Top and bottom, a lined DN100 butterfly valve's stem needs a piece that passes spring force to the liner and holds the bearing: 4,000 a year.

From the valve's centre along the stem: it slides in a 32 mm pocket with its floor at 79. Springs, 31.5 x 16.3 mm, fill the last 6.8 mm and push with 1.4 kN. The liner's barrel has radius 54; from it rises a 26 mm collar, ending at 57, which needs backing outside. Inside the collar runs the stem's 21 mm plastic sleeve, to 60, then its 18 mm journal, to 71.5. A 21 x 2 O-ring must seal on both sleeve and collar end with about 19% squeeze.

The bearing is a pressed-in bush, 18 x 20 x 10 mm, as close to the disc as possible. It carries 4.5 kN sideways. Traces of acid may get this far.

Pocket, springs, collar and bearing are all round and on one axis, so the pad is turned from bar, with guide, gland and bearing seat cut in one chucking. Only the saddle of radius 54, which spreads the spring force over the liner's back, is milled. 316 resists traces of most acids, though not hydrochloric for long.

The outside is 31.95 mm, a close slide in the pocket, since the bearing's side load passes through it. The outer end is at 72.2, where the springs start.

From the disc outward, the bore follows its neighbours. First come 26 mm round the collar, with a lead-in. Then a 45° cone leaves the O-ring a triangle with 2.75 mm legs, whose inscribed circle of 1.61 mm gives 19% squeeze on sleeve and collar end. Next, 21.4 mm clears the sleeve. Last is the 20 mm bearing seat, from 61.2 to 71.2, against a 1 mm lip. The bush carries 4,500 / (18 × 10) = 25 MPa.

CAD program (build123d, mm):

```python
"""Thrust pad."""

from build123d import *

LINING = 3
SEAT_R = 51  # the spherical seat
BARREL_R = SEAT_R + LINING
COLLAR_D, COLLAR_Z = 26, 57
SLEEVE_D = 21
JOURNAL_D = 18
POCKET_D = 32
POCKET_Z = 79
SPRINGS = 4
SPRING_H = 1.7  # fitted; 2.15 free, so that each stack presses with 1.4 kN
PAD_D, PAD_Z = POCKET_D - 0.05, POCKET_Z - SPRINGS * SPRING_H
PAD_HOLE, PAD_LIP_D, PAD_LIP = SLEEVE_D + 0.4, JOURNAL_D + 0.5, 1  # the lip stops the bearing
GLAND = 2.75
BREAK, EASE = 0.5, 0.2
LEAD_L = 1
BEARING_WALL, BEARING_L = 1, 10
BEARING_Z = PAD_Z - PAD_LIP - BEARING_L
PAD_INSIDE = [(COLLAR_D / 2 + BREAK, SEAT_R), (COLLAR_D / 2, BARREL_R + LEAD_L),
              *((size / 2, COLLAR_Z + GLAND - (size - SLEEVE_D) / 2) for size in (COLLAR_D, PAD_HOLE)),
              (PAD_HOLE / 2, BEARING_Z - BREAK), *((JOURNAL_D / 2 + BEARING_WALL, BEARING_Z + z) for z in (BREAK, BEARING_L))]

with BuildPart() as pad:
    with BuildSketch(Plane.XZ):
        Polygon(*PAD_INSIDE, (PAD_LIP_D / 2, PAD_Z - PAD_LIP), (PAD_LIP_D / 2, PAD_Z),
                (PAD_D / 2 - EASE, PAD_Z), (PAD_D / 2, PAD_Z - PAD_LIP), (PAD_D / 2, SEAT_R), align=None)
    revolve(axis=Axis.Z)
    Cylinder(BARREL_R, 2 * PAD_D, rotation=(90, 0, 0), mode=Mode.SUBTRACT)  # saddle on the liner's back

result = pad.part
```
